Between a robot's moving table and an exchangeable workpiece fixture lies a plate that locates one on the other; 400 are needed a year. From the centre of the fixture's 160 x 224 mm base, with y backward, the table below reaches to y = ±75 and has two 6 mm dowels standing 7 mm high at (0, −40) and (0, 46), and the base above has slip holes for 6 mm pins at (73, −94) and (−73, 92), while four M5 screws pass from base to table at (±44, ±65). The table drives with up to 125 N along y, the operator presses down with 80 N, and fixtures are changed by hand in a dry workshop with metal chips about.

Strength is no issue. Where the plate overhangs the table most, by 53 mm at the rear, 80 N on its edge bends it with 80 × 53 / (160 × 8² / 6) = 2.5 MPa, and 125 N on one dowel with about 5.9 mm of bearing length is 125 / (6 × 5.9) = 3.5 MPa. Phenolic laminate takes that, needs no finish and keeps the moving mass down, at about 430 g against 830 g in aluminium.

It is milled from 8 mm sheet, which covers the 7 mm dowels. The table's dowel holes are 6.03 mm, to slip on. The fixture's pin holes are 5.97 mm, to hold pressed pins, with a 0.5 mm lead-in on top where the pins enter. The table's dowel holes have theirs on the underside, as the dowels enter from below: with the lead-in on top, a hand would have only the 0.6 mm chamfers on the dowels' ends to guide the plate's sharp-edged holes into a fit with 0.03 mm of play. It takes 0.5 mm of the dowels' bearing length, which the 5.9 mm above allows for. The screw holes are 5.5 mm, so that the dowels alone locate. Turned round, the plate still drops over both dowels, but the unequal −40 and 46 mm then set it 6 mm off, so that the screws miss their threads and it can be fastened one way only.

The outline matches the base's width, with 8 mm corners, and runs 16 mm past it at the rear. The top edge has a 1 mm chamfer for the hands.

The model, in FreeCAD:

```python
"""Sub plate."""

import FreeCAD as App
import Part
from FreeCAD import Vector

CLEAR = {3: 3.4, 4: 4.5, 5: 5.5, 6: 6.6, 8: 9}
LEAD_IN = 0.5
UP, DOWN = Vector(0, 0, 1), Vector(0, 0, -1)
BOTH = (-1, 1)
FIXTURE_W, FIXTURE_L, FIXTURE_R, FIXTURE_CHAMFER, SUB_TAIL = 160, 224, 8, 1, 16
SUB_T = 8
FIXTURE_SCREWS = [(s * 44, t * 65) for s in BOTH for t in BOTH]
DOWEL_D, FIXTURE_DOWELS = 6, [(73, -94), (-73, 92)]
TABLE_DOWELS = [(0, -40), (0, 46)]  # unequal, so that the screws miss their threads if the plate is turned round


def level(points, z):
    return [Vector(x, y, z) for x, y in points]


def drilled(shape, points, way, d, depth):
    return shape.cut([Part.makeCylinder(d / 2, depth, p, way * -1) for p in points])


def bored(shape, points, way, d, depth, lead=LEAD_IN):
    """A fitting bore with its lead-in chamfer."""
    shape = drilled(shape, points, way, d, depth)
    return shape.cut([Part.makeCone(d / 2 + lead, d / 2, lead, p, way * -1) for p in points])


part = Part.makeBox(FIXTURE_W, FIXTURE_L + SUB_TAIL, SUB_T, Vector(-FIXTURE_W / 2, -FIXTURE_L / 2, 0))
part = part.makeFillet(FIXTURE_R, [e for e in part.Edges if e.BoundBox.ZLength > SUB_T / 2])
part = part.makeChamfer(FIXTURE_CHAMFER, [e for e in part.Edges if e.CenterOfMass.z > SUB_T - 0.01])
part = drilled(part, level(FIXTURE_SCREWS, SUB_T), UP, CLEAR[5], SUB_T)
part = bored(part, level(TABLE_DOWELS, 0), DOWN, DOWEL_D + 0.03, SUB_T)  # the table's dowels enter from below
part = bored(part, level(FIXTURE_DOWELS, SUB_T), UP, DOWEL_D - 0.03, SUB_T)

result = part
Part.show(result)
```
